A stuck underwater crawler is hauled back by a lug on its rear wall. The lug is good for a straight pull but weak sideways; a pair of stays, one on each flank, must make up for that.

- Lug: upright stainless plate, 10 mm thick, 72 mm high at the wall. Its eye is 210 mm behind the wall, at mid-height.
- Pull: 3 kN, up to 30° to either side, horizontal.
- A shackle needs 30 mm clear around the eye's centre.
- Under water and in oily sludge; hands and ropes pass close by.
- 60 a year.

The sideways part of the pull is 3 × sin 30° = 1.5 kN, which bends the lug by 1.5 × 210 = 315 N m at the wall. Alone it would see 315,000 / (72 × 10²/6) = 262 MPa and yield.

Each stay is a flat gusset that lies level with the eye, where it works edge-on. It is 8 mm thick and 26 mm wide at the wall, so lug and stays together are 62 mm wide: 315,000 / (8 × 62²/6) = 61 MPa. The moment falls toward the eye, so the stay tapers to 6 mm. It is 170 mm long and ends 40 mm from the eye's centre, clear of the shackle.

Laser-cut 304 welds to lug and wall alike. The outer corners are rounded by 10 and 3 mm and the edges tumbled, for the ropes' sake.

CAD program (build123d, mm):

```python
"""Tether stay."""

from build123d import *

TETHER_STAY = (26, 170, 8)


def outline(points):
    """A polygon; a third number rounds that corner."""
    with BuildSketch() as shape:
        Polygon(*[p[:2] for p in points], align=None)
        for p in points:
            if len(p) > 2:
                fillet(shape.vertices().sort_by_distance((*p[:2], 0))[0], p[2])
    face = shape.sketch.face()
    return Sketch([face if face.normal_at().Z > 0 else -face])


wide, long, t = TETHER_STAY
with BuildPart() as stay:
    extrude(outline([(0, 0), (wide, 0), (wide, 20, 10), (6, long, 3), (0, long)]), t / 2, both=True)

result = stay.part
```
